Inside a hollow robot joint, one tube leads the cables through and also carries the output's encoder ring. It turns slowly with the output hub while the motor shaft spins round it at 3,000 rpm.

Measured along the axis from the output seam:

- Hub: press bore Ø13.77 from 11 to 20.6 mm, with a stop at 11.
- Motor shaft: bore Ø15 from 32.6 to 97.5 mm. At its near end a lip seal made for Ø13.8 runs on the tube; at its far end sits a bush of Ø14.1, which should not touch.
- Encoder ring: bore Ø13.02, 2.4 mm thick, its lower face at 98.1 mm, clamped by a nut M13 × 0.5, 2 mm thick. Here the tube must run true within 0.02 mm.
- Cables: a Ø4.2 bundle, threaded with its contacts on, and a rubber grommet at each end.

Nothing may stand above 105 mm. There is grease outside the tube below the seal. We use 1,500 a year.

One ground diameter does most of the work. At Ø13.8 the tube grips the hub by 0.03 mm, suits the seal and clears the spinning shaft by 0.6 mm all round. I grind it along its whole length, so that hub seat and seal track share one axis.

The lip sees π × 13.8 mm × 50 rev/s = 2.2 m/s. Bare stainless 304 is too soft for that: it has about 200 HV, where a lip wants some 450 HV (45 HRC), and a worn groove would let the grease past. So I have the tube hard-chromed, to some 900 HV and 0.03 mm thick after grinding.

The tube is sawn and faced to 92 mm, ground to Ø13.74, chromed with the tip masked, and ground to Ø13.8. Then the tip is turned and threaded, but the ring's seat and shoulder keep 0.2 mm for a last light cut after pressing, with the hub running on its bearing seat. Finished beforehand, they would miss the 0.02 mm: the hub grips only 9.6 mm of tube, and the ring sits 83.5 mm from the middle of that grip. A tilt of 0.002 mm in the hub puts the ring 0.002 × 83.5 / 9.6 = 0.017 mm off centre, which is 0.035 mm of run-out.

The Ø11 bore leaves ample room for contacts beside the Ø4.2 bundle, and a 1.4 mm wall. The tip steps down to Ø13 at 98.1 mm. That shoulder locates the encoder ring, and the 4.9 mm beyond it holds ring and nut with 0.5 mm to spare.

The part in OpenSCAD (millimetres):

```openscad
// Large cable tube.

$fn = 96;

HUB_Z = 8;
SEAT_STEP = 0.2;
SPACER = 2;
READER_T = 1;

length = 109;
tube_od = 14;

tube_id = tube_od - 3;
tube_ground = tube_od - SEAT_STEP;
tube_seat = tube_od - 1;
board_z = length - 5;
reader_z = board_z - SPACER - READER_T;
shaft_top = reader_z - 3.5;
tube_top = reader_z + 2;
ring_z = shaft_top + 0.6;

// Hard-chromed up to the tip, 0.03 thick, ground all along and pressed into the hub, so that the output bearing carries the encoder ring.
// The ring's seat and shoulder are finished after pressing, to run true to 0.02; the tip is threaded for the ring's nut.
module cable_tube() {
    bore = tube_id / 2;
    outside = tube_ground / 2;
    seat = tube_seat / 2;

    rotate_extrude()
        polygon([
            [bore, HUB_Z + 3],
            [outside - 0.3, HUB_Z + 3],
            [outside, HUB_Z + 3 + 0.3],
            [outside, ring_z - 0.1],
            [outside - 0.1, ring_z],
            [seat, ring_z],
            [seat, tube_top - 0.35],
            [seat - 0.35, tube_top],
            [bore, tube_top]
        ]);
}

cable_tube();
```
